We need a folding propeller blade for a six-rotor spraying drone, for the rotors that turn clockwise seen from above. Two make a propeller; 6,000 blades a year.

The blade swings on an upright steel sleeve, 10 mm h8, that stands 31 mm from the rotor's axis. Plastic washers, 22 mm across, lie above and below it with 6 mm between them. A flat post, 24 mm wide and facing the sleeve from 12.5 mm inboard, must stop the blade just past a right angle either way.

The next rotor's axis is 824 mm away; keep at least 30 mm between tips. Each blade lifts 31 N at 2,800 rpm and 71 N at 4,200 rpm, where it may pull outward with 2.1 kN. Crews break blades often and pay for them, so a new one must be cheap. Sun, grit and pesticide mist.

Cheap and identical means moulded in one shot, from the root. Glass-filled nylon, PA6-GF30, takes the pull: beside the eye, 2.1 kN / ((24 − 10.15) × 6 mm) = 25 MPa.

The tip lies 392 mm from the rotor's axis, which leaves 40 mm to the next propeller. The root is a 6 mm disc, 24 mm across, with a 10.15 mm eye that turns freely on the sleeve. Its neck has flat sides 12 mm from the pivot, so they meet the post at about 92°.

From the oval root the blade grows into an aerofoil with 5 % camber. It is widest, 60 mm, at 138 mm radius, and narrows to 16 mm at the tip. The angle falls from 18° to 5.5°, a pitch of about 230 mm over the working length. Thickness falls from 5.6 to 1.6 mm, which keeps mass near the hub.

The outward pull also straightens the blade against its lift. How much bending is left at the neck is still to be tested.

The model, in CadQuery:

```python
"""Clockwise blade. The origin lies on the sleeve's axis, halfway up the root; x runs outward, and the rotor's axis stands at x = -31."""

import math
import cadquery as cq

MOULD_DRAFT = 1
PIVOT_R = 31
HUB_W = 24
ROOT_T = 6
ROOT_NECK = 14
BLADE_EYE = 10.15
BLADE_ROWS = [  # radius, width ahead, width behind, thickness, angle
    (39, 10.5, 10.5, 5.4, 0), (49, 12, 12.5, 5.6, 2), (65, 15, 18.5, 5.6, 10), (87, 19, 27.5, 5.3, 17), (112, 22, 35.5, 5, 18), (138, 23, 37, 4.7, 15),
    (175, 22, 32, 4.4, 12), (225, 21, 25.5, 4, 9.5), (280, 19.5, 19.5, 3.4, 7.5), (330, 18, 14, 2.8, 6.5), (368, 16.5, 9.5, 2.2, 6), (392, 13, 3, 1.6, 5.5)]
BLADE_EDGE, BLADE_CAMBER = 0.8, 0.05  # the camber is a share of the width


def tan(degrees):
    return math.tan(math.radians(degrees))


def blade_section(radius, ahead, behind, thick, angle):
    """A cambered aerofoil; towards the root it fills out to an oval."""
    oval = min(max((87 - radius) / 38, 0), 1)
    top, under = [], []
    for k in range(9):
        t = (1 - math.cos(math.pi * k / 8)) / 2
        foil = 5 * (0.2969 * math.sqrt(t) - 0.126 * t - 0.3516 * t**2 + 0.2843 * t**3 - 0.1036 * t**4)
        half = (thick - BLADE_EDGE * 0.4) * ((1 - oval) * foil + oval * math.sqrt(t * (1 - t))) + t * BLADE_EDGE / 2
        y = ahead - t * (ahead + behind)
        z = y * tan(angle) + (1 - oval) * BLADE_CAMBER * (ahead + behind) * (4 * t * (1 - t) - 0.8)
        top.append(cq.Vector(radius - PIVOT_R, y, z + half))
        under.append(cq.Vector(radius - PIVOT_R, y, z - half))
    points = [*reversed(top), *under[1:]]
    return cq.Wire.assembleEdges([
        cq.Edge.makeSpline(points, parameters=list(range(len(points)))),
        cq.Edge.makeLine(points[-1], points[0]),
    ])


def make_anticlockwise_blade():
    blade = cq.Workplane(obj=cq.Solid.makeLoft([blade_section(*row) for row in BLADE_ROWS]))
    root = (
        cq.Workplane("XY")
        .moveTo(0, HUB_W / 2)
        .threePointArc((-HUB_W / 2, 0), (0, -HUB_W / 2))
        .lineTo(ROOT_NECK, -HUB_W / 2)
        .lineTo(ROOT_NECK, HUB_W / 2)
        .close()
        .extrude(ROOT_T / 2, taper=MOULD_DRAFT)
        .mirror("XY", union=True)
    )
    return blade.union(root).cut(cq.Workplane("XY").cylinder(ROOT_T, BLADE_EYE / 2))


result = make_anticlockwise_blade().mirror("XZ")
```
